Please design the support that stands a small amplifier board upright at the side of a robot's deck.

Take the deck's top as z 0 and the middle of the notch in its edge as y 0. The notch is 16.3 mm long and 3 mm deep, through a 3 mm deck. The board is 34 mm long and 21 mm high, parallel to the edge, with its middle at y 0, z 14.75. It has two M2 holes at y ±13, z 22.25, and solder joints on its back that need 3 mm of air.

A plug is pushed onto the board along y by hand; allow 10 N at z 14. The next deck is at z 37.5. Dry, indoors. One a year.

The push of the plug runs along the board, so a flat plate on edge takes it in its stiff direction. I cut it by laser from 3 mm acrylic, which fills the notch's depth and ends flush with the deck's edge.

The plate is as long as the board, 34 mm, and rises to z 26.25, which leaves 4 mm above the centres of the two 2.4 mm screw holes. M2 screws through 3 mm sleeves give the solder joints their air.

Below, a tab 16 mm long and 3 mm deep drops into the notch with 0.3 mm of play and is held by solvent cement. Its shoulders stand on the deck and set the height. The 10 N push makes 140 N mm at the tab. Over 3 × 16² / 6 = 128 mm³ that is about 1 MPa.

The tab's tips are chamfered by 0.6 mm as a lead-in, and the top corners are rounded.

The model, in CadQuery:

```python
"""Amplifier bracket. Stands in a notch of the lower deck's left edge. Drawn flat: x runs along the deck's edge and y is up, from the amplifier's middle, 14.75 above the deck's top."""

import cadquery as cq

T = 3
LEAD_IN = 0.6  # at the tips of the tab
M2_HOLE = 2.4
PITCH = 2.54  # only the default of row(); the screw holes have their own
WHEEL_D = 65
AXLE_Z = WHEEL_D / 2
BOX_W = 22.5
DECK_Z = AXLE_Z + BOX_W / 2
DECK_TOP = DECK_Z + T
AMP_L = 34
AMP_HOLES = 26
AMP_HOLE_Z = 7.5
AMP_Z = 61.5
AMP_TAB = 16


def row(ways, pitch=PITCH):
    return [(k - (ways - 1) / 2) * pitch for k in range(ways)]


foot = DECK_TOP - AMP_Z
tab = cq.Workplane("XY", origin=(0, foot - T / 2, 0)).rect(AMP_TAB, T).extrude(T)
bracket = (
    cq.Workplane("XY", origin=(0, foot, 0))
    .box(AMP_L, AMP_HOLE_Z + 4 - foot, T, centered=(True, False, False))
    .union(tab)
    .edges("|Z and >Y")
    .fillet(3)
    .edges("|Z and <Y")
    .chamfer(LEAD_IN)
    .faces(">Z")
    .workplane(origin=(0, 0, 0))
    .pushPoints([(x, AMP_HOLE_Z) for x in row(2, AMP_HOLES)])
    .hole(M2_HOLE)
)

result = bracket
```
